Wanted: the end piece that joins the forearm's tube to the first wrist joint of a robot arm. The joint must come off for repair; the tube side never does.

Datum is the wrist housing's mouth, which the piece enters.
- **Housing:** bore 66 mm, 9.5 mm deep, outside 74 mm. Eight countersunk M3 x 10 screws come in radially, 4.5 mm from the mouth, starting at 22.5°. At 0° a slot 3.1 mm wide and 6 mm long takes a 3 mm pin that sets the angle.
- **Tube:** 75 mm outside, its end 3 mm from the mouth. It is bored to 70 mm for a depth of 26 mm. A 4 mm pin goes through it at 180°, 8 mm from its end.

The connection carries about 35 N m of bending and 25 N m of twist. Wiring some 8 mm thick passes through. One per machine, 300 a year.

The two sides ask for different joints: screws toward the wrist, a permanent bond toward the tube. One turned ring does both. I start from thick 6061 tube, as most of the middle is empty.

The wrist end is a 65.96 mm spigot, 9 mm long, for a close fit in the 66 mm bore. Its bore is 48 mm, which gives a 9 mm wall. The M3 screws pass 4 mm of housing and then find 6 mm of thread, twice their diameter. Under 35 N m the worst screw sees 4 × 35 / (8 × 0.066) = 265 N. A reamed hole at 0° takes the angle pin.

A rim 75 mm across and 3 mm thick sits between housing and tube, flush with the tube.

The tube end is 69.9 mm across and 25 mm long, with 0.1 mm left for epoxy. Here the wall is only 3 mm, to save weight. The bore opens to it by a cone, so wires meet no step. A 4 mm hole at 180° takes the tube's pin.

The model, in OpenSCAD:

```openscad
// Forearm sleeve. The wrist housing's mouth lies at z = -1; the spigot points down into it, and the tube is toward +z.

$fn = 192;
eps = 0.2;

GAP = 1;  // running gap between two links
LEAD = 0.5;  // lead-in chamfer
SLIP = 0.04;  // play of a pilot, off the shaft
BOND = 0.1;

branch = 74;
spigot = 66;
spigot_z = -10;
shoulder = 69;
screw = [3, 10];
radials = 8;
radial_z = -5.5;

CLOCK_PIN = [3, 6];
CLOCK_Z = -5;
CLOCK_DEPTH = 4;
FORE_D = 75;
LAP_WALL = 2.5;
LAP = 25;
SLEEVE_RIM = 3;
LAP_PIN = [4, 6];  // clocks a link's end in its tube, so that J2, J3 and J4 are parallel
LAP_PIN_AT = 8;
LAP_LEAD = 1;

radial_depth = screw[1] - (branch - spigot) / 2 + 1.5;
tube = FORE_D;
lap = tube - 2 * LAP_WALL - BOND;
end = SLEEVE_RIM - GAP;
bore = spigot - 2 * radial_depth - 3;

// A place on a round wall, looking outward.
module radial(d, angle, z) {
    rotate([0, 0, angle]) translate([d / 2, 0, z]) rotate([0, 90, 0]) children();
}

module drilled(d, depth) {
    translate([0, 0, -depth]) cylinder(d = d, h = depth + eps);
}

module reamed(d, depth) {
    drilled(d, depth);
    drilled(d - 0.2, depth + 0.6);
}

module sleeve() {
    pilot_r = (spigot - SLIP) / 2;
    rim_r = max(tube, shoulder) / 2;
    lap_r = lap / 2;
    lap_bore_r = (lap - 6) / 2;
    top = end + LAP;

    rotate_extrude() polygon([
        [bore / 2, spigot_z + LEAD],
        [bore / 2 + LEAD, spigot_z],
        [pilot_r - LEAD, spigot_z],
        [pilot_r, spigot_z + LEAD],
        [pilot_r, -GAP],
        [rim_r, -GAP],
        [rim_r, end],
        [lap_r, end],
        [lap_r, top - LAP_LEAD],
        [lap_r - LAP_LEAD, top],
        [lap_bore_r + LEAD, top],
        [lap_bore_r, top - LEAD],
        [lap_bore_r, end + 6],
        [bore / 2, end - 2]
    ]);
}

difference() {
    sleeve();

    for (k = [0 : radials - 1])
        radial(spigot, (k + 0.5) * 360 / radials, radial_z)
            drilled(screw[0], radial_depth + 2);

    radial(spigot, 0, CLOCK_Z)
        reamed(CLOCK_PIN[0], CLOCK_DEPTH);

    radial(tube - 2 * LAP_WALL, 180, end + LAP_PIN_AT)
        drilled(LAP_PIN[0], LAP_PIN[1]);
}
```
